Between a robot arm's forearm and its gripper, the wrist bends about one axis and carries the servo that rolls the hand. The pitch axis and the forearm's mid-plane are the datum.

- Forearm end: 47 mm wide, sweeping 21.3 mm round the pitch axis, 90° each way.
- Its horn, already fitted, is five-sided, 17.7 mm wide, with its face 25.5 mm out; four 2.2 x 7 mm screws on a 16 mm circle need 2.5 mm of grip. The horn's M3 centre screw, with a head 5.6 mm wide and 2.4 mm high, goes in from outside once the wrist is on. On the far side a 5 mm boss ends 25.2 mm out, and takes a 7.3 mm bush from outside.
- Roll servo: case 31.3 x 16.5 mm, output forward on the centre line, 8 mm from one end of the case. Its ears' front face is 51.7 mm from the pitch axis; holes 36.5 x 7.5 mm.
- The gripper turns from 61.5 mm onward.
- Pitch load 0.38 N·m, 1.2 N·m at stall.
- 10,000 a year.

The horn and the boss stand further out than the forearm's sides, so a plain fork could not be pushed over them. Each cheek therefore has a channel, open to the rear, in which horn or boss slides home. A 1 mm pad outside makes up the thickness over the horn.

The cheeks stay apart until 21 mm from the axis, then gussets close in on the end wall. That leaves the forearm's end free to turn, and about 0.3 mm at each side.

The roll servo's output must lie on the centre line, so its long end sticks out at one side. The end wall follows it as a tray reaching 28.8 mm out, which is less bulk than widening the whole wrist. The wall is 2.2 mm thick, with bosses that deepen the ear screws' holes to 5.6 mm. The screws go in from behind, between the open cheeks.

It is one ABS moulding: a wedge-shaped core forms the inside, and two slides the cheeks' outer faces.

The part in CadQuery (millimetres):

```python
"""Wrist."""

from math import cos, radians, sin, tan
import cadquery as cq

ROLL_X = 60
WALL = 2.2
DRAFT = 1
LEAST_DRAFT = 0.6
PILOT_D = 1.7
SCREW_HOLE = 2.5
PILOT_DEPTH = 6.5
SMALL_PILOT = 5.6
SERVO_PLAY = 0.25
SMALL = dict(length=31.3, width=16.5, axis=8, collar=28.6, ear=19.5, ear_t=2, holes=(36.5, 7.5))
HORN_PCD, HORN_GRIP = 16, 2.5
SEAT_HALF, SEAT_NOSE = 9, 11.5
CENTRE_HOLE = 7.6
FORK_IN = 24
FORK_OUT = 28
CHANNEL_Z = 25.5
WRIST_END, WRIST_HALF, WRIST_OUT, WRIST_PAD, WRIST_R, WRIST_FLAT, WRIST_EDGE = 59, 17, 27.5, 28.5, 24, 22.8, 0.8
TRAY_HALF, TRAY_END, GUSSET_X = 13.7, -28.8, 21
ROLL_SERVO_X = ROLL_X - 1.2 - SMALL["collar"]
TRAY_X = ROLL_SERVO_X + SMALL["ear"] + SMALL["ear_t"]


def lean(height, angle=DRAFT):
    return height * tan(radians(angle))


def polar(radius, angle):
    return radius * cos(radians(angle)), radius * sin(radians(angle))


def outline(points):
    """A closed outline through corners (u, v) or (u, v, radius)."""
    corners = [p[:2] for p in points]
    shape = cq.Sketch().polygon([*corners, corners[0]])
    for u, v, radius in (p for p in points if len(p) == 3):
        shape = shape.vertices(cq.selectors.NearestToPointSelector((u, v, 0))).fillet(radius).reset()
    return shape


def both_sides(points):
    """The corners given for +v, and their mirror images."""
    return [*((p[0], -p[1], *p[2:]) for p in points if p[1]), *reversed(points)]


def horn_seat(back):
    """Corners of the five-sided seat that keys a horn, as a channel that long."""
    return both_sides([(-back, SEAT_HALF + lean(back)), (6, SEAT_HALF, 1), (SEAT_NOSE, 0, 1)])


def case_middle(servo):
    return servo["axis"] - servo["length"] / 2


def ear_holes(servo):
    along, across = servo["holes"]
    return [(case_middle(servo) + i * along / 2, j * across / 2) for i in (1, -1) for j in (1, -1)]


HORN_HOLES = [polar(HORN_PCD / 2, 45 + 90 * k) for k in range(4)]


def level(z):
    return cq.Workplane("XY", origin=(0, 0, z))


def tray_plane(offset=0, y=0):
    return cq.Workplane("YZ", origin=(TRAY_X + offset, y, 0))


def wrist_room():
    """The room between the cheeks, open toward -x, and to both sides as far as the gussets."""
    start, front = -WRIST_R - 1, WRIST_END - 2.4
    mouth, gusset = FORK_IN + 0.3, FORK_IN + 0.3 - lean(GUSSET_X - start, LEAST_DRAFT)
    room = (
        cq.Workplane("XZ")
        .polyline(both_sides([(start, mouth), (GUSSET_X, gusset), (TRAY_X, TRAY_HALF + 1.5)]))
        .close()
        .extrude(40, both=True)
    )
    for side in (1, -1):
        middle = side * (gusset + 0.02 + TRAY_HALF - 0.4) / 2
        room = room.union(
            cq.Workplane("YZ", origin=(GUSSET_X - 2, 0, middle))
            .rect(2 * (WRIST_HALF - 2.1), gusset + 0.02 - TRAY_HALF + 0.4)
            .extrude(front - GUSSET_X + 2, taper=LEAST_DRAFT)
        )
    # Channels in which the horn and the servo's rear boss slide home
    for side, channel in ((1, horn_seat(-start)), (-1, both_sides([(start, 3.4), (3, 3, 2.5)]))):
        floor = cq.Location((0, 0, side * (CHANNEL_Z + 0.07)), (0, 1, 0), side * LEAST_DRAFT)
        face = outline(channel).faces().val().moved(floor)
        room = room.union(cq.Workplane(obj=cq.Solid.extrudeLinear(face, cq.Vector(0, 0, -3 * side))))
    return room


WRIST_PARTING = -((WRIST_R**2 - WRIST_FLAT**2) ** 0.5)


def make_wrist():
    cheek = both_sides([(WRIST_PARTING, WRIST_FLAT), (9, WRIST_FLAT - 0.2, 6), (17, WRIST_HALF + 0.5, 8), (WRIST_END, WRIST_HALF)])
    nose = (
        cq.Workplane("XY")
        .moveTo(WRIST_PARTING, WRIST_FLAT)
        .threePointArc((-WRIST_R, 0), (WRIST_PARTING, -WRIST_FLAT))
        .close()
        .extrude(WRIST_OUT, both=True)
    )
    wrist = (
        cq.Workplane("XY")
        .placeSketch(outline(cheek))
        .extrude(WRIST_OUT, both=True)
        .union(nose)
        .faces("<Z or >Z")
        .edges()
        .fillet(WRIST_EDGE)
    )

    # pad over the horn's channel
    pad = (
        level(WRIST_OUT)
        .placeSketch(outline(both_sides([(-WRIST_R, 11.5), (9, 11, 1), (16, 0, 1)])))
        .extrude(WRIST_PAD - WRIST_OUT)
        .intersect(level(WRIST_OUT).circle(WRIST_R - WRIST_EDGE - 0.1).extrude(WRIST_PAD - WRIST_OUT))
        .faces(">Z")
        .edges()
        .fillet(0.5)
    )
    wrist = wrist.union(pad)
    wrist = wrist.union(level(-FORK_OUT).circle(5).extrude(FORK_OUT - WRIST_OUT))
    wrist = wrist.cut(wrist_room())

    # Tray for the roll servo, which stands out on one side
    width = -TRAY_END - WRIST_HALF + 2.5
    tray = cq.Sketch().rect(width, 2 * TRAY_HALF - 0.4).vertices().fillet(1).reset()
    wrist = wrist.union(
        tray_plane(y=TRAY_END + width / 2).placeSketch(tray).extrude(WRIST_END - TRAY_X, taper=DRAFT)
    )
    width = WRIST_HALF - WALL - TRAY_END + 2
    wrist = wrist.cut(
        cq.Workplane(cq.Plane(origin=(WRIST_END, TRAY_END - 2 + width / 2, 0), xDir=(0, 1, 0), normal=(-1, 0, 0)))
        .rect(width, 2 * (TRAY_HALF - WALL))
        .extrude(WRIST_END - TRAY_X - WALL, taper=DRAFT)
    )
    lips = [(WRIST_END + 0.2, -WRIST_HALF), (TRAY_X + WALL + 0.8, TRAY_END - 0.1), (WRIST_END + 1, TRAY_END - 0.1)]
    wrist = wrist.cut(cq.Workplane("XY").polyline(lips).close().extrude(TRAY_HALF + 1, both=True))
    wrist = wrist.union(
        tray_plane(WALL)
        .pushPoints(ear_holes(SMALL))
        .circle(2.3)
        .extrude(WRIST_END - TRAY_X - WALL - 0.3, taper=DRAFT)
    )

    # Cored holes for the thread-forming screws.
    mouth = PILOT_D / 2 + lean(PILOT_DEPTH / 2, LEAST_DRAFT)
    wrist = wrist.cut(
        tray_plane().pushPoints(ear_holes(SMALL)).circle(mouth).extrude(SMALL_PILOT, taper=LEAST_DRAFT)
    )
    wrist = wrist.cut(
        tray_plane(y=case_middle(SMALL))
        .rect(SMALL["length"] + 2 * SERVO_PLAY, SMALL["width"] + 2 * SERVO_PLAY)
        .extrude(WALL)
        .edges("|X")
        .fillet(0.6)
    )

    wrist = wrist.cut(level(CHANNEL_Z - 0.5).circle(CENTRE_HOLE / 2).extrude(4))
    wrist = wrist.cut(level(CHANNEL_Z - 0.5).pushPoints(HORN_HOLES).circle(SCREW_HOLE / 2).extrude(4))
    # seats of the screw heads
    wrist = wrist.cut(level(CHANNEL_Z + HORN_GRIP).pushPoints(HORN_HOLES).circle(2.25).extrude(1))
    wrist = wrist.cut(level(-FORK_IN + 0.5).circle(CENTRE_HOLE / 2).extrude(-6))
    return wrist


result = make_wrist()
```
